A hand-set cannon swings on a printed deck, and we want to build it complete on the bench, then drop it in. This bush makes that possible. It carries the post and limits its swing to 180 degrees.

Datum: swing axis, z 0 at the deck's top, angles from straight ahead.
- Deck: seat 27.3 across and 12 deep, on a ledge with a 21 mm hole. An M3 screw comes level from ahead at z −7.5 to lock the bush.
- Post: 12 mm spigot and a 15 mm thrust ring on the bush's top. Its stop lug sits at radius 10, 4 wide, 3.2 deep and 60 degrees long, with its middle travelling from 90 to 270 degrees.
- Below: a shim, 18 outside, pressed up by 9.4 N.

A visitor can put 2 N m on the stop. The same bush serves both cannons, 40 a year.

The bush is a plain round, 27 across and 12 long, so it drops into the seat, rests on the ledge and ends flush with the deck. What hangs below it passes through the 21 mm hole.

The 12.3 bore gives the spigot a running fit over 11.2 mm: the lead-in takes 0.4 at the top, and the spigot steps down 0.4 above the bush's underside. The stop slot is 4.6 wide and 4 deep, and runs from about 60 to 300 degrees: the lug's 60 plus 180 of travel. It leaves a narrow land round the bore for the thrust ring, and 1.2 mm of wall outside.

At the stop, 2 N m presses 200 N on 12.8 mm², or 16 MPa. The lock screw's tip enters a dimple 3.4 across and 2.5 deep, on the side that the slot leaves free, and keeps the bush from turning or lifting. There the same 2 N m presses about 167 N on 6.3 mm², or 26 MPa.

Resin printing gives a smooth bore and slot. The thrust face prints upward, clear of supports.

The part in CadQuery (millimetres):

```python
"""Pan bush. z = 0 carries the post. It is built up with its cannon on the bench, and drops into the deck with its dimple straight ahead, which is +x."""

import math

import cadquery as cq

LEAD = 0.4  # lead-in chamfer
M3_CLEAR = 3.4
SHELF_TOP = 143
SPIGOT_BORE = 12.3
BUSH_D = 27
BUSH_L = 12
LOCK_Z = 135.5
LOCK_DIMPLE = 2.5
STOP_W = 4
SLOT_H = 4
STOP_ARC = 60
STOP_PLAY = 0.3
PAN_STOP_R = 10
PAN_RANGE = (0, 180)


def stop_arc(radius, angles, play=0):
    """A stop lug at one angle, or with play the slot in which it runs between two."""
    start, sweep = min(angles) - STOP_ARC / 2 - play, max(angles) - min(angles) + STOP_ARC + 2 * play
    inner, outer = radius - STOP_W / 2 - play, radius + STOP_W / 2 + play

    def at(r, share):
        angle = math.radians(start + share * sweep)
        return r * math.cos(angle), r * math.sin(angle)

    return (
        cq.Workplane("XY")
        .moveTo(*at(inner, 0))
        .threePointArc(at(inner, 0.5), at(inner, 1))
        .lineTo(*at(outer, 1))
        .threePointArc(at(outer, 0.5), at(outer, 0))
        .close()
    )


bush = (
    cq.Workplane("XY")
    .circle(BUSH_D / 2)
    .extrude(-BUSH_L)
    .faces("<Z")
    .edges()
    .chamfer(LEAD)
    .faces(">Z")
    .workplane()
    .hole(SPIGOT_BORE)
    .faces(">Z")
    .edges(cq.selectors.RadiusNthSelector(0))
    .chamfer(LEAD)
)

slot = stop_arc(PAN_STOP_R, [angle + 90 for angle in PAN_RANGE], STOP_PLAY)  # the stop lug lies a quarter turn on from the barrel
bush = bush.cut(slot.extrude(-SLOT_H))

dimple = (
    cq.Workplane("XZ", origin=(BUSH_D / 2, 0, LOCK_Z - SHELF_TOP))
    .polyline([
        (0, 0),
        (0, M3_CLEAR / 2 + LEAD),
        (-LEAD, M3_CLEAR / 2),
        (-LOCK_DIMPLE, M3_CLEAR / 2),
        (-LOCK_DIMPLE, 0),
    ])
    .close()
    .revolve(360, (0, 0), (1, 0))
)
bush = bush.cut(dimple)

result = bush
```
